In the base of a scissor lift, hydraulic cylinders push against the arms' fixed pivots. The thrust has to pass through the base, and this part is one cheek of the forks that hold the pins.

1. Datum: the pin's axis, 100.8 mm above a 9.5 mm steel base plate. The pin is 35 mm in diameter.
2. Two cheeks hold each pin, with 64 mm between them for the eye.
3. An arm's fork and a cylinder's fork are 1420 mm apart along the base and side by side, not in line. The thrust pulls them apart.
4. Each cheek takes 43 kN along the base at the pin's height, with the table down and the cylinders at their full 180 bar.
5. From 480 to 940 mm from the pin, toward the other fork, a crossbar comes down to 85 mm above the plate.
6. 320 a year, one shape for both forks.

A short lug would put 43 kN, 100 mm up, straight into a 9.5 mm plate and bend it. So I draw the cheek out into a long rib, which takes that bending itself. It reaches 1370 mm toward the other fork, and the ribs of both forks then run side by side for 1320 mm, passing the pull across through the plate.

Next to the pin the rib is 70 mm high and 15.88 thick. Even without the plate's help, 43 kN with a lever of 66 mm gives 219 MPa of bending and 39 MPa of tension. That calls for S355. Toward the tip the load has gone into the plate, so the rib falls to 35 mm. All of it stays under the crossbar.

The hole is 35.5 mm, easy for the pin after welding. The piece is laser-cut.

The part in OpenSCAD (millimetres):

```openscad
// Base web, drawn lying flat: the pin's axis is at x = y = 0, x runs toward the other fork, y is up in the lift and z is the thickness.

$fn = 96;

T10 = 9.53;
T16 = 15.88;
TRACK_BAR = [50.8, 50.8];  // width, height
ROLLER_D = 100;
PIVOT_Z = T10 + TRACK_BAR[1] + ROLLER_D / 2;
PIN_D = 35;
WEB_L = 1370;
WEB_H = [70, 35];  // webs carry the cylinders' thrust back to the arms' pivots

// A flat piece on z = 0. outline is its corners; holes lists pairs of a diameter and its centres.
module plate(outline, thickness, holes = [], corner = 5) {
    linear_extrude(height = thickness)
        difference() {
            // rounds the outer and the inner corners alike
            offset(r = -corner)
                offset(r = 2 * corner)
                    offset(delta = -corner)
                        polygon(outline);
            for (hole = holes, centre = hole[1])
                translate(centre)
                    circle(d = hole[0]);
        }
}

foot = T10 - PIVOT_Z;
root = WEB_H[0];
tip = WEB_H[1];

plate(
    [[-80, foot], [WEB_L, foot], [WEB_L, foot + tip], [62, foot + root], [38, 42], [-38, 42]],
    T16,
    [[PIN_D + 0.5, [[0, 0]]]],
    8
);
```
